- Holds the swing motor and swing bearing of a robot's thumb out in front of the palm.
- Datum: the swing axis, z. The palm plate's face lies 42 mm away in y and takes two M3 screws from behind, 10 mm apart.
- The gear motor, 16 mm in diameter, comes from below. Its nose has an M8 x 0.75 thread, 4 mm long.
- Above it sits a crossed roller bearing, 15 x 26 x 5 mm. Only its outer ring, whose inside diameter is 20.7 mm, may touch the bracket.
- A 2.5 mm lead passes upward between axis and palm.
- Load: 20 N at the thumb's tip along z, up to 124 mm from the axis on the side away from the palm.
- One form for both hands; 40 a year. Dry indoors.

Motor and bearing must share one axis, so both seats are cut in a single piece of milled 7075, 9 mm thick. The nose screws into the lower 4 mm. Above it, a 26.03 mm bore takes the bearing with room for adhesive. Its shoulder is open to 23 mm, so it touches the outer ring alone.

The head has a 16 mm radius, which leaves 3 mm of wall round the bearing, and 2.5 mm where the lead's slot comes near it. From there the bracket tapers to a foot 18 mm wide. A slot 11 mm wide between axis and foot passes the lead. Beside it two strips remain, about 13.5 mm wide together: 20 N x 147 mm over 13.5 x 9² / 6 gives 16 MPa.

At the foot, 20 x 166 = 3.3 N m pulls each M3 with about 0.4 kN. The form is symmetrical, so it fits either hand.

The part in build123d (millimetres):

```python
"""Thumb bracket. Built about the swing axis: the gear motor screws in from below. The bearing is bonded in above it, on a shoulder that only its outer ring touches. z = 0 lies 47 below the bracket's underside."""

import math
from typing import NamedTuple
from build123d import *

Y = Vector(0, 1, 0)
Z = Vector(0, 0, 1)
BOTH = LEFT, RIGHT = 1, -1
THUMB_X = 23
THUMB_Y = -45
LEAD_IN = 0.3
SNUG = 0.01
PLAY = 0.04
PITCH = {2: 0.4, 2.5: 0.45, 3: 0.5, 4: 0.7, 5: 0.8, 6: 1, 8: 1.25}
CLEARANCE = {2: 2.4, 2.2: 2.6, 2.5: 2.9, 3: 3.4, 4: 4.5, 5: 5.5, 6: 6.6, 8: 9}
HEAD_D = {2: 3.8, 2.2: 4.2, 2.5: 4.5, 3: 5.5, 4: 7, 5: 8.5, 6: 10, 8: 13}
CAP, BUTTON, SUNK, HEX, TAPPING = "ISO4762", "ISO7380", "ISO10642", "ISO4017", "TAPPING"
SCREW_NAME = {CAP: "Cap screw", BUTTON: "Button screw", SUNK: "Sunk screw", HEX: "Hex bolt", TAPPING: "Tapping screw"}
INSERT_D = 4
INSERT_L = 4
NOSE_D = 8
NOSE_L = 4
PALM_Y = 1
PALM_T = NOSE_L
MOUNT_Z = 47
MOUNT_T = 9
MOUNT_R = 16
MOUNT_FOOT = 9
THUMB_RING, THUMB_RING_Z = (15, 26, 5), MOUNT_Z + NOSE_L + 0.5  # crossed roller bearing: it takes 10 N m of tilt, and the grip gives 2.5 at its peak
UPRIGHT = (Align.CENTER, Align.CENTER, Align.MIN)
CUT = Mode.SUBTRACT


def polar(radius, angle):
    return radius * math.cos(math.radians(angle)), radius * math.sin(math.radians(angle))


def aim(point, way, x=None):
    """The place at a point whose z lies along way."""
    return Plane(point, x_dir=x, z_dir=way).location


def wrap(wheels, plane=Plane.XY):
    """A sketch bounded as by a string laid anticlockwise round circles (u, v, radius); a negative radius presses it in."""
    spans = []
    for a, b in zip(wheels, [*wheels[1:], wheels[0]]):
        side = math.degrees(math.atan2(b[1] - a[1], b[0] - a[0]) - math.acos((a[2] - b[2]) / math.dist(a[:2], b[:2])))
        spans.append([Vector(c[:2]) + Vector(polar(c[2], side)) for c in (a, b)])
    with BuildSketch(plane) as sketch:
        with BuildLine():
            for (start, end), (following, _) in zip(spans, [*spans[1:], spans[0]]):
                Line(start, end)
                if (end - following).length > 1e-6:
                    TangentArc(end, following, tangent=end - start)
        make_face()
    return sketch.sketch


def slot(a, b, width, plane=Plane.XY):
    return wrap([(*a, width / 2), (*b, width / 2)], plane)


def at_z(z):
    return Plane.XY.offset(z)


def pegs(spots, way, d, length, start=0, mode=Mode.ADD):
    """Cylinders that run along way, from start beyond each spot."""
    with Locations(*[aim(Vector(spot) + way * start, way) for spot in spots]):
        Cylinder(d / 2, length, align=UPRIGHT, mode=mode)


def drill(spots, way, d, depth, start=0):
    pegs(spots, way, d, depth, start, CUT)


def bore_seat(spot, way, d, depth):
    """A bearing's seat, with its lead-in."""
    d -= SNUG
    drill([spot], way, d, depth)
    with Locations(aim(spot, way)):
        Cone(d / 2 + LEAD_IN, d / 2, LEAD_IN, align=UPRIGHT, mode=CUT)


class Screws(NamedTuple):
    """A set of like screws. Their heads bear at spots and look along way; grip is what they clamp."""
    kind: str
    d: float
    length: float
    grip: float
    way: Vector
    spots: list

    @property
    def piece(self):
        return f"{SCREW_NAME[self.kind]} {'' if self.kind == TAPPING else 'M'}{self.d:g}x{self.length:g}"

    @property
    def mouths(self):
        return [Vector(spot) - self.way * self.grip for spot in self.spots]

    @property
    def thread(self):
        return math.ceil(self.length - self.grip + 1.5 * PITCH[self.d])

    def moved(self, place):
        return self._replace(way=(place * Pos(self.way)).position - place.position, spots=[(place * Pos(spot)).position for spot in self.spots])

    def clear(self, sink=0):
        """Cuts the clearance holes, and wells of that depth for the heads."""
        drill(self.spots, -self.way, CLEARANCE[self.d], self.grip)
        if self.kind == SUNK:
            with Locations(*[aim(spot, -self.way) for spot in self.spots]):
                Cone(1.12 * self.d, self.d / 2, 0.62 * self.d, align=UPRIGHT, mode=CUT)
        if sink:
            drill(self.spots, self.way, HEAD_D[self.d] + 1, sink)

    def tap(self, through=0):
        """Cuts the tapped holes: through a wall of that thickness, or blind with the tap drill running on."""
        drill(self.mouths, -self.way, self.d, through or self.thread)
        if not through:
            drill(self.mouths, -self.way, self.d - PITCH[self.d], self.thread + 2 * PITCH[self.d])

    def seat_inserts(self):
        drill(self.mouths, -self.way, INSERT_D, max(INSERT_L, self.length - self.grip) + 1.5)

    def threads(self, depth=0):
        """The tapped holes, as a bought part lists them."""
        return [thread(False, self.d, PITCH[self.d], mouth, mouth - self.way * (depth or self.thread)) for mouth in self.mouths]


def thread(male, d, pitch, start, end):
    return {"male": male, "d": d, "pitch": pitch, "from": list(start), "to": list(end)}


def thumb_screws(hand=1):
    return Screws(CAP, 3, 12, PALM_T, Y, [(hand * THUMB_X + s * 5, PALM_Y, MOUNT_Z + MOUNT_T / 2) for s in BOTH])


reach, seat = PALM_Y - PALM_T - THUMB_Y, THUMB_RING[1]
with BuildPart() as bracket:
    extrude(wrap([(0, 0, MOUNT_R), (MOUNT_FOOT, reach, 0), (-MOUNT_FOOT, reach, 0)], at_z(MOUNT_Z)), MOUNT_T)
    extrude(slot((0, 21), (0, 23), 11, at_z(MOUNT_Z)), MOUNT_T, mode=CUT)
    drill([(0, 0, MOUNT_Z)], Z, NOSE_D, NOSE_L)
    drill([(0, 0, MOUNT_Z + NOSE_L)], Z, seat - 3, MOUNT_T)
    bore_seat((0, 0, MOUNT_Z + MOUNT_T), -Z, seat + PLAY, MOUNT_Z + MOUNT_T - THUMB_RING_Z)
    thumb_screws().moved(Pos(-THUMB_X, -THUMB_Y, 0)).tap()

result = bracket.part
```
